Floor of a spraying drone's hub; 100 a year. Datum: hub centre, nose at 0°.
- Eight arm saddles, every 45°: M3 bolts at radii 104, 112 and 164 mm, 14.5 mm either side of the arm; 5.9 mm spigots, 1.4 mm high, at 108 and 164 mm.
- A landing pulls one arm's joint outward in the plate's plane with 5 kN.
- Tank: four M4 at radius 93 mm, on the diagonals.
- Eight 44 × 26 mm controllers between the arms at radius 97 mm, fins down, each tied on.
- Circuit board: four M3 at radius 47 mm, on the diagonals.
- Isolator: 13 × 21 mm body at 74 mm on the nose line, M3 at 62 and 86 mm.
- Pump: M3 on 26 × 42 mm, centred 134 mm behind.
- Cover, at 112.5°, 202.5° and 337.5°: M4 at (149, −4.5), 7.5 mm peg at (149, 7.5).
- 14 mm grommets: radius 75 mm at 90° and 270°, radius 144 mm at 165°.
- Outdoors, in spray mist.

The big load lies in the plane of the plate, so thin sheet will do if enough width is left between the openings. I take 1.52 mm 6061-T6. The narrowest strip is beside the isolator opening on the nose line: about 38 mm² is left between the neighbouring vents, and 5 kN gives 132 MPa against a yield near 275.

The outline has eight square lobes, 44 mm wide at their tips, which reach 176 mm and so pass the outer bolts by 12 mm. Hollow arcs between them come in to 157 mm, still outside the cover's fixings.

Under each controller a 34 × 17 mm vent lets the fins into the air, and the case itself closes the vent. Two slots beside it take the tie.

Laser cutting makes all this without tooling. The holes for spigots and clinch fasteners are then drilled, because a pressed nut needs a true, round hole. Black anodising protects the plate from the mist.

The model, in CadQuery:

```python
"""Lower plate."""

import math
import cadquery as cq

ARMS = 8
PITCH = 360 / ARMS
SPRAY_ARMS = (2, 6)
CLINCH_HOLE = 4.2
BIG_CLINCH_HOLE = 5.4
BOLT_SPAN = 29
ROOT_CLAMPS = (104, 164)
ARM_BOLTS_AT = 112
YOKES = (((ROOT_CLAMPS[0] + ARM_BOLTS_AT) / 2, 15), (ROOT_CLAMPS[1], 8.5))  # middle and thickness
SPIGOT_HOLE = 6
BLOCK_BAYS = (2, 4, 7)
BLOCK_SCREW_AT, BLOCK_PEG_AT = (149, -4.5), (149, 7.5)
BLOCK_PEG_HOLE = 8
PLATE_T = 1.52
BELLY_TIP, BELLY_WAIST = (176, 22), 157  # a lobe's corner, and the radius between lobes
LOBE_CORNER = 3
ESC_AT, ESC_SIZE, ESC_VENT = 97, (44, 26, 10), (34, 17)
TIE_T = 1.1
TIE_SLOT = (5, 2.4)
PDB_HOLE_AT = 47
ARMING_AT = 74
ARMING_SIZE = (18, 21, 13)
ARMING_SPAN = 24
ARMING_PLAY = 0.4
EAR_AT = 93
COLLAR_SCREWS_AT = 38
PUMP_AT = -98
PUMP_FOOT_AT = -36
PUMP_HOLES = (26, 42)
RISER_AT = 74
GROMMET_HOLE = 14
PUMP_LEAD_BAY, PUMP_LEAD_AT = 3, (143, 18)


def polar(r, angle):
    return r * math.cos(math.radians(angle)), r * math.sin(math.radians(angle))


def corners(across_x, across_y, centre=(0, 0)):
    """The four places of a rectangular pattern."""
    return [(centre[0] + sx * across_x / 2, centre[1] + sy * across_y / 2) for sx in (-1, 1) for sy in (-1, 1)]


def turned(x, y, angle):
    c, s = polar(1, angle)
    return x * c - y * s, x * s + y * c


def bay(k):
    """The angle of the bay that follows arm k."""
    return (k + 0.5) * PITCH


ROOT_HOLES = [turned(x, side * BOLT_SPAN / 2, k * PITCH) for k in range(ARMS) for x in ROOT_CLAMPS for side in (-1, 1)]
PDB_HOLES = [polar(PDB_HOLE_AT, 45 + 90 * k) for k in range(4)]
ARM_BOLTS = [turned(ARM_BOLTS_AT, side * BOLT_SPAN / 2, k * PITCH) for k in range(ARMS) for side in (-1, 1)]
SPIGOTS = [polar(x, k * PITCH) for k in range(ARMS) for x, _ in YOKES]
EAR_HOLES = [polar(EAR_AT, 45 + 90 * k) for k in range(4)]
PUMP_SCREWS = corners(*PUMP_HOLES, (PUMP_AT + PUMP_FOOT_AT, 0))
ARMING_SCREWS = [(ARMING_AT + side * ARMING_SPAN / 2, 0) for side in (-1, 1)]
DOME_SCREWS, DOME_PEGS = ([turned(*place, bay(k)) for k in BLOCK_BAYS] for place in (BLOCK_SCREW_AT, BLOCK_PEG_AT))
RISERS = [polar(RISER_AT + 1, k * PITCH) for k in SPRAY_ARMS]
PUMP_LEAD = turned(*PUMP_LEAD_AT, bay(PUMP_LEAD_BAY))
GROMMETS = RISERS + [PUMP_LEAD]
NUTS_UNDER = ROOT_HOLES + ARM_BOLTS
NUTS_OVER = PUMP_SCREWS + ARMING_SCREWS
BELLY_DRILLED = {CLINCH_HOLE: NUTS_UNDER + NUTS_OVER + PDB_HOLES, BIG_CLINCH_HOLE: DOME_SCREWS + EAR_HOLES, SPIGOT_HOLE: SPIGOTS}


def lobed_plate(tip, waist):
    """Eight square-ended lobes with hollow arcs between them."""
    outline = cq.Workplane("XY").moveTo(*turned(tip[0], -tip[1], 0))
    for k in range(ARMS):
        outline = outline.lineTo(*turned(*tip, k * PITCH))
        outline = outline.threePointArc(polar(waist, bay(k)), turned(tip[0], -tip[1], (k + 1) * PITCH))
    return outline.close().extrude(PLATE_T).edges("|Z").fillet(LOBE_CORNER)


def window(length, width, radius, centre):
    """A cutter for a rectangular opening with round corners."""
    return cq.Workplane("XY").center(*centre).rect(length, width).extrude(PLATE_T).edges("|Z").fillet(radius)


plate = lobed_plate(BELLY_TIP, BELLY_WAIST)
plate = plate.cut(
    window(ARMING_SIZE[2] + 2 * ARMING_PLAY, ARMING_SIZE[1] + 2 * ARMING_PLAY, ARMING_PLAY, (ARMING_AT, 0))
)

esc_windows = [window(*ESC_VENT, 2, (ESC_AT, 0))]  # a controller's fins stand in the air
for side in (-1, 1):
    esc_windows.append(window(*TIE_SLOT, 0.6, (ESC_AT, side * (ESC_SIZE[1] + TIE_T) / 2)))
for k in range(ARMS):
    for opening in esc_windows:
        plate = plate.cut(opening.rotate((0, 0, 0), (0, 0, 1), bay(k)))

for d, places in (*BELLY_DRILLED.items(), (BLOCK_PEG_HOLE, DOME_PEGS), (GROMMET_HOLE, GROMMETS)):
    plate = plate.cut(cq.Workplane("XY").pushPoints(places).circle(d / 2).extrude(PLATE_T))

result = plate
```
